This plate carries a dust brush round a routing spindle and slides 125 mm up and down past it, 120 a year. Take the spindle's axis as the datum. The spindle body is 150 mm square with 8 mm corners. Below it a gear housing fills the hull of two circles, 100 mm in radius on the axis and 58 mm in radius at x = 120. The brush's backing is 12 mm wide and follows a rectangle from x = -120 to 360, 280 mm wide, with corners of 30 mm near the spindle and 110 mm at the far end. A suction flap with a 117 mm bore sits on top at x = 275, on four M5 screws in a 104 mm square. A guided cylinder of 360 N holds the plate by two M6 screws at x = 130 and 170, y = 114.5.

Everything here lies in one plane, so it is a single laser-cut plate of 4 mm S235 without bends. The outline runs 3 mm outside the brush all round and protects its backing.

The large opening has to pass two shapes. For the gear housing I cut the same hull with radii of 103 and 61 mm, 3 mm clear. That alone would leave only 0.2 mm at the corners of the spindle body, which reach 102.8 mm from the axis. So a 160 mm square is cut as well, and the body has 5 mm on every side.

The plate keeps a 20 mm web behind the spindle and 40 mm along the sides. Between the opening and the 117 mm suction hole 35 mm are left, so the ring stays in one stiff piece.

Plain holes take the cylinder's, the flap's and the brush's screws. The brush hangs on four M5 at x = -50 and 220, in the middle of its backing.

CAD program (FreeCAD, mm):

```python
"""Spindle skirt plate."""

import math
import FreeCAD as App
import Part
from FreeCAD import Vector

CLEARANCE = {5: 5.5, 6: 6.6}


def about(middle, size):
    return middle - size / 2, middle + size / 2


def corners(a, b):
    return [(i * a / 2, j * b / 2) for i in (-1, 1) for j in (-1, 1)]


def polar(radius, degrees):
    return Vector(radius * math.cos(math.radians(degrees)), radius * math.sin(math.radians(degrees)), 0)


SPINDLE_SIDE = 150
C_MODULE = 2
C_RING_TEETH = 80
C_PINION_TEETH = 40
C_CENTRES = C_MODULE * (C_RING_TEETH + C_PINION_TEETH) / 2
C_HOUSING = (98, 56)
SKIRT_T, BRUSH_WIDTH = 4, 12
SPINDLE_SKIRT = ((-120, 360), 280, (30, 110))
SPINDLE_SUCTION = (275, 0)
SKIRT_GAP = 5
SKIRT_BRACKET = ((-55, 205), (SPINDLE_SIDE / 2, SPINDLE_SIDE / 2 + 15))
SKIRT_CYLINDER = (110, 49)
YOKE_SPOT = (SKIRT_BRACKET[0][1] - SKIRT_CYLINDER[0] / 2, SKIRT_BRACKET[1][1] + SKIRT_CYLINDER[1] / 2)
YOKE_SCREWS = [(x, YOKE_SPOT[1]) for x in about(YOKE_SPOT[0], 40)]
SPINDLE_BRUSH_SCREWS = [(x, side * (SPINDLE_SKIRT[1] - BRUSH_WIDTH) / 2) for x in (-50, 220) for side in (-1, 1)]
SUCTION_TUBE = (120, 590)
DUCT_WALL = 1.5
FLAP_SCREWS = [(SPINDLE_SUCTION[0] + x, SPINDLE_SUCTION[1] + y) for x, y in corners(104, 104)]


def bore(seats, d):
    """Cylinders through the plate, one at each seat."""
    return [Part.makeCylinder(d / 2, SKIRT_T, Vector(x, y, 0)) for x, y in seats]


def oblong(x, y, radii):
    """A rectangle whose corners have one radius each, counterclockwise from the lowest x and y."""
    arcs = []
    for i, j, r, start in zip((0, 1, 1, 0), (0, 0, 1, 1), radii, (180, 270, 0, 90)):
        centre = Vector(x[i] + (r, -r)[i], y[j] + (r, -r)[j], 0)
        arcs.append([centre + polar(r, start + turn) for turn in (0, 45, 90)])
    edges = []
    for k, arc in enumerate(arcs):
        edges.append(Part.Arc(*arc).toShape())
        edges.append(Part.makeLine(arc[2], arcs[(k + 1) % 4][0]))
    return Part.Face(Part.Wire(edges))


def pear(inset):
    """The hull of a circle round the spindle and one round the pinion."""
    large, small = (radius - inset for radius in C_HOUSING)
    touch = math.degrees(math.acos((large - small) / C_CENTRES))
    pinion = Vector(C_CENTRES, 0, 0)
    a, b = pinion + polar(small, -touch), pinion + polar(small, touch)
    c, d = polar(large, touch), polar(large, -touch)
    return Part.Face(Part.Wire([
        Part.Arc(a, pinion + Vector(small, 0, 0), b).toShape(),
        Part.makeLine(b, c),
        Part.Arc(c, Vector(-large, 0, 0), d).toShape(),
        Part.makeLine(d, a),
    ]))


def spindle_skirt(inset):
    ends, width, (near, far) = SPINDLE_SKIRT
    return oblong((ends[0] + inset, ends[1] - inset), about(0, width - 2 * inset), [r - inset for r in (near, far, far, near)])


def make_spindle_skirt_plate():
    up = Vector(0, 0, SKIRT_T)
    opening = about(0, SPINDLE_SIDE + 2 * SKIRT_GAP)
    plate = spindle_skirt(-3).extrude(up)
    plate = plate.cut(pear(-SKIRT_GAP).extrude(up))
    plate = plate.cut(oblong(opening, opening, [12] * 4).extrude(up))
    holes = bore([SPINDLE_SUCTION], SUCTION_TUBE[0] - 2 * DUCT_WALL)
    holes += bore(YOKE_SCREWS, CLEARANCE[6])
    holes += bore(SPINDLE_BRUSH_SCREWS + FLAP_SCREWS, CLEARANCE[5])
    return plate.cut(holes).removeSplitter()


result = make_spindle_skirt_plate()
Part.show(result)
```
